Pivot pin for the lift actuators of a floor scrubber, three per machine, 900 a year.

It spans two steel plates whose outer faces are 50 mm apart, with aligned 12.4 mm holes. In two places the plates are 3 mm thick, and an actuator housing 43.6 mm wide with a 12.2 mm bore fills the space. In the third they are 5 mm thick, and a rod end only 20 mm wide, with the same bore, sits midway between them. The actuator pulls with up to 1,000 N and swings by a few degrees on each lift.

A fitter has to be able to take the pin out from either side with simple tools. Dirty water reaches one of the three places, and nobody will grease it.

The narrow rod end is the worst case. The 5 mm plates carry the pin 22.5 mm each side of its middle, so 1,000 N bends it with 500 N × (22.5 − 5) mm = 8.75 N m. In a 12 mm pin that is 52 MPa, far below what 420 stainless steel takes. But as soft bar that steel rusts in dirty water, above all with salt or chlorine in it, and a rusted pin can seize in the ungreased bore. A coating would wear off there, so the material must be changed to 304 stainless steel before the pin is made. Its proof strength of about 200 MPa is still over three times the stress.

It is bright bar at its finished diameter, so turning only faces, chamfers and grooves it. Both ends are alike, with a groove of 9 mm root diameter and 1.3 mm width for a DIN 6799 clip. Either clip can be pushed off with a screwdriver.

The grooves begin 51 mm apart, which leaves 1 mm over the plates for paint and bending tolerance. The length is 60 mm, with 1 mm chamfers for threading it through.

CAD program (CadQuery, mm):

```python
"""Ram pin."""

import cadquery as cq

PLAY = 0.5  # at each end, from the plate's outer face to the groove
THICK = 3
PIN_D = 12
RAM_HALF = 22


def clip_end(z, r=PIN_D / 2, root=4.5):
    """A pin's end with a clip's groove that begins at z: DIN 6799 on the 12 mm pins."""
    return [(r, z), (root, z), (root, z + 1.3), (r, z + 1.3), (r, z + 3.5), (r - 1, z + 4.5), (0, z + 4.5)]


half = RAM_HALF + THICK + PLAY

pin = (
    cq.Workplane("XZ")
    .polyline([*((r, -z) for r, z in reversed(clip_end(half))), *clip_end(half)])
    .close()
    .revolve(360, (0, 0, 0), (0, 1, 0))
)

result = pin
```
